We need a lower guide for a water check that lifts 10 mm off its seat. It holds the rubber disc from below and keeps it square in the seat's bore.

Datum: the disc's underside, check shut. The disc is 3 thick with a 9 mm hole, and an 8.8 mm hub of the holder above fills that hole, ending at the datum. A 3.5 mm tapping screw, head 6.6 across, comes from below into the hub. The seat's bore is 34 mm and runs from the datum to 7.4 below it. Under that the room is wider, down to a pipe end 26 below. The disc seals on a 35 mm circle, which must stay free.

Up to 110 L/min flows up past the part, so leave the bore as open as you can. The disc must not leak round its hub. Water from 0 to 60 °C. Quantity: 60,000 a year.

Most of the bore must stay open, so the part is a small disc with four thin legs. It is moulded in acetal, which slides in a metal bore without lubrication.

The disc is 29 mm across and 3 thick, leaving 2.5 mm all round in the bore. It is drawn against the hard stop of the hub, not against the rubber. Only a ridge 0.3 mm high, on a 12 mm circle, bites into the disc and seals it round the hub.

The legs are 2.5 mm thick and start with 0.3 mm of play in the bore. They are 21 mm long. The last 5 mm taper inward by 2.5, so they find the bore when the check is dropped in blind. At full lift 6 mm of untapered leg is still in the bore, and when shut the tips stay 5 mm off the pipe end. Draft is 0.6°, and the screw hole 3.8 mm.

CAD program (FreeCAD, mm):

```python
"""Check guide. The screw draws it against the holder's hub; only its ridge presses into the disc."""

import math

import FreeCAD as App
import Part
from FreeCAD import Vector

DRAFT = 0.6
CHECK_BORE = 34
GUIDE_D, GUIDE_T, GUIDE_PLAY, GUIDE_HOLE, RIDGE_R, RIDGE_H = 29, 3, 0.3, 3.8, 6, 0.3
LEG_T, LEG_W, LEG_L, LEG_LEAD = 2.5, 4.5, 21, (2.5, 5)
LEG_R = 0.8

Z = Vector(0, 0, 1)


def ring(points):
    """A ring about Z, turned from its (radius, z) corners."""
    corners = [Vector(r, 0, z) for r, z in points]
    return Part.Face(Part.makePolygon(corners + corners[:1])).revolve(Vector(), Z, 360)


def leg_section(z, radius):
    """The leg's outline at z, its corners rounded about the same four centres at any height."""
    x, y, middle = LEG_T / 2 - LEG_R, LEG_W / 2 - LEG_R, reach - LEG_W / 2
    centres = [(x, middle + y), (-x, middle + y), (-x, middle - y), (x, middle - y)]
    arcs = [
        Part.makeCircle(radius, Vector(cx, cy, z), Z, 90 * i, 90 * (i + 1))
        for i, (cx, cy) in enumerate(centres)
    ]
    edges = []
    for arc, following in zip(arcs, arcs[1:] + arcs[:1]):
        edges += [arc, Part.makeLine(arc.Vertexes[-1].Point, following.Vertexes[0].Point)]
    return Part.Wire(edges)


slope = math.tan(math.radians(DRAFT))
reach, (lead_in, lead_l) = CHECK_BORE / 2 - GUIDE_PLAY, LEG_LEAD
leg = Part.makeLoft(
    [leg_section(-LEG_L, LEG_R - LEG_L * slope), leg_section(0, LEG_R)], True, True
).cut(ring([(reach - lead_in, -LEG_L), (reach + lead_in, -LEG_L), (reach + lead_in, 2 * lead_l - LEG_L)]))

# Turned so that the cone's seam ends up inside a leg
guide = Part.makeCone(
    GUIDE_D / 2, GUIDE_D / 2 - GUIDE_T * slope, GUIDE_T, Vector(), Vector(0, 0, -1)
).rotated(Vector(), Z, 45)
legs = [leg.rotated(Vector(), Z, angle) for angle in (45, 135, 225, 315)]
ridge = ring([(RIDGE_R - 0.5, 0), (RIDGE_R + 0.5, 0), (RIDGE_R + 0.2, RIDGE_H), (RIDGE_R - 0.2, RIDGE_H)])
guide = guide.multiFuse(legs + [ridge])
guide = guide.cut(Part.makeCylinder(GUIDE_HOLE / 2, 4 * GUIDE_T, Vector(0, 0, -2 * GUIDE_T)))

result = guide.removeSplitter()
Part.show(result)
```
